Between a gripper's aluminium cylinder body and its lid we need a static seal for air at 8 bar, with some grease and coolant mist. One per gripper, 1,000 a year, plus spares, as it is renewed at each seal change.

Positions count from the bore's axis. The lid is 66 x 60 mm. The bore's mouth is 50.9 mm across. The lid presses hardest on a raised ring from 52 to 54.5 mm diameter, 0.1 mm high, and on 8 mm pads round two air passages at ±28/13.5. In the body these passages are 5 mm wide, and an open channel, 5 mm wide and 1.8 mm deep, leads from the one at -28 into the bore, right under the seal. Fillets of 2.5 mm radius join each pad to the raised ring, so that the raised face is still 7.4 mm wide at its narrowest between them. Four M5 screws at ±21.5/±24 clamp it with about 4.8 kN each. Two 3 mm pins stand at ±28/20.5. The lid's height above the body depends on this seal, so it must settle by a small and repeatable amount.

The seal has to close a bore and two air passages at once, and to hold the lid's height. One flat sheet over the whole face does all three. O-rings would need three grooves in the metal.

It is fibre gasket card, 0.5 mm thick, which gives about a tenth and settles at 0.45 mm. Rubber sheet would creep out under the screws and let the lid sink. A steel-rule die cuts outline and holes in one stroke.

The main hole is 52 mm. It stays 0.55 mm outside the bore's mouth, so no edge hangs in the piston's way, and it ends where the raised ring begins. The 4 mm air holes leave 2 mm of card under each pad; the outer 1.5 mm of it is clamped, as the body's passages are 5 mm wide. Over the channel the card lies hollow, which does no harm: the bore and that passage hold the same air, and towards the outside at least (7.4 - 5) / 2 = 1.2 mm of card is clamped along each side of the channel. Holes of 3.1 mm locate it on the pins, and 5.5 mm holes clear the screws.

The model, in CadQuery:

```python
"""Cover gasket. Seals the cylinder and both air transfers between housing and cover; its blue edge shows in the seam."""

import cadquery as cq


def corners(x, y):
    return [(x, y), (-x, y), (-x, -y), (x, -y)]


def pair(x, y):
    return [(-x, y), (x, y)]


WIDTH = 60
FEED_X, FEED_Y = 28, 13.5  # M5 hose-free feeds
FEEDS = pair(FEED_X, FEED_Y)
GASKET_T = 0.5
GASKET_FEED_D = 4
COVER_L = 66
COVER_SCREWS = corners(21.5, 24)
COVER_HOLE_D = 5.5
COVER_POCKET_D = 52
COVER_PINS = pair(FEED_X, 20.5)  # ISO 2338 pins, both on one side: the gasket can't go on turned half round, but either face may lie up
PIN_HOLE_D = 3.1
GASKET_HOLES = [(COVER_POCKET_D, [(0, 0)]), (COVER_HOLE_D, COVER_SCREWS), (GASKET_FEED_D, FEEDS), (PIN_HOLE_D, COVER_PINS)]

gasket = cq.Workplane("XY").box(COVER_L, WIDTH, GASKET_T, centered=(True, True, False))
for d, places in GASKET_HOLES:
    gasket = gasket.faces(">Z").workplane(origin=(0, 0, 0)).pushPoints(places).hole(d)

result = gasket
```
